- One of two short pivots that carry a hydraulic tilt cylinder between two steel cheek plates.
- Cheek: 12 mm thick, 30 mm bore, with flat metal to 52 mm radius round the bore on its outer face.
- Cylinder: blind 30 mm hole, 27 mm deep, whose mouth is 1.5 mm inside the cheek's inner face.
- The cylinder rocks ±12° on the pivot.
- It can only be fitted and removed from outside, with the cylinder held in place.
- Load: 67 kN across the pivot, reversing.
- Rain and site dust, occasional grease.
- 400 a year.

With a blind hole in the cylinder, no pin can run right through. Each side gets a flanged stub, put in from outside and bolted to the cheek.

The stub is 38 mm long under its flange: 12 through the cheek, 1.5 across the gap and 24.5 in the cylinder, stopping 2.5 mm short of the hole's end. At 29.94 mm diameter it lets the cylinder's 30 mm bore turn freely on it.

Bending decides the steel. The 67 kN acts about 13.8 mm from the cheek's inner face, which gives 920 N m and roughly 350 MPa. 42CrMo4 sold at 30 HRC has about twice that in yield, so it is turned as bought, with no heat treatment to distort it, and blackened.

The 74 mm flange is 13 mm thick and takes four M8 x 25 screws on a 54 mm circle. It stays well inside the cheek's flat.

Bending sets the flange's thickness too. The cheek is too thin to hold the 920 N m in its bore, so the flange has to. At 8 mm thick it would see about 500 MPa, reversing, where it meets the shank; 13 mm brings that down to about 190 MPa. The corner there has a 2 mm radius, because a crack would start at a sharp one. The cheek's designer is asked for a 2.5 mm chamfer on the outer edge of the bore, to clear the radius; without it the flange can't lie flat.

With a solid stub in a blind hole, grease couldn't reach the pivot unless the stub was taken out. So a 4 mm hole runs right through along its axis, tapped M6 in the flange for a grease nipple. The grease comes out in the 2.5 mm left at the end of the cylinder's hole, and works its way back along the shank.

The model, in CadQuery:

```python
"""Trunnion pin."""

import cadquery as cq

RUN = 0.06
CLEAR = {3: 3.4, 4: 4.5, 5: 5.5, 6: 6.6, 8: 9, 10: 11, 12: 13.5, 16: 17.5}
PLATE_T = 12
TRUNNION_BOLTS = 27
FLANGE_T, CORNER_R = 13, 2  # the flange holds the shank's bending; the cheek's bore needs a 2.5 mm chamfer to clear the corner

r, flange, length = (30 - RUN) / 2, TRUNNION_BOLTS + 10, PLATE_T + 26

p = (
    cq.Workplane("XZ")
    .moveTo(0, -length)
    .lineTo(r - 1, -length)
    .lineTo(r, 1 - length)
    .lineTo(r, -CORNER_R)
    .tangentArcPoint((r + CORNER_R, 0), relative=False)
    .lineTo(flange, 0)
    .lineTo(flange, FLANGE_T - 1)
    .lineTo(flange - 1, FLANGE_T)
    .lineTo(0, FLANGE_T)
    .close()
    .revolve(360, (0, 0), (0, 1))
)
p = (
    p.faces(">Z").workplane(origin=(0, 0, 0))
    .polarArray(TRUNNION_BOLTS, 45, 360, 4)
    .hole(CLEAR[8], FLANGE_T)
)
p = p.faces(">Z").workplane(origin=(0, 0, 0)).hole(4)  # leads grease to the end of the cylinder's hole
p = p.faces(">Z").workplane(origin=(0, 0, 0)).hole(6, 8)  # tapped M6 for the grease nipple

result = p
```
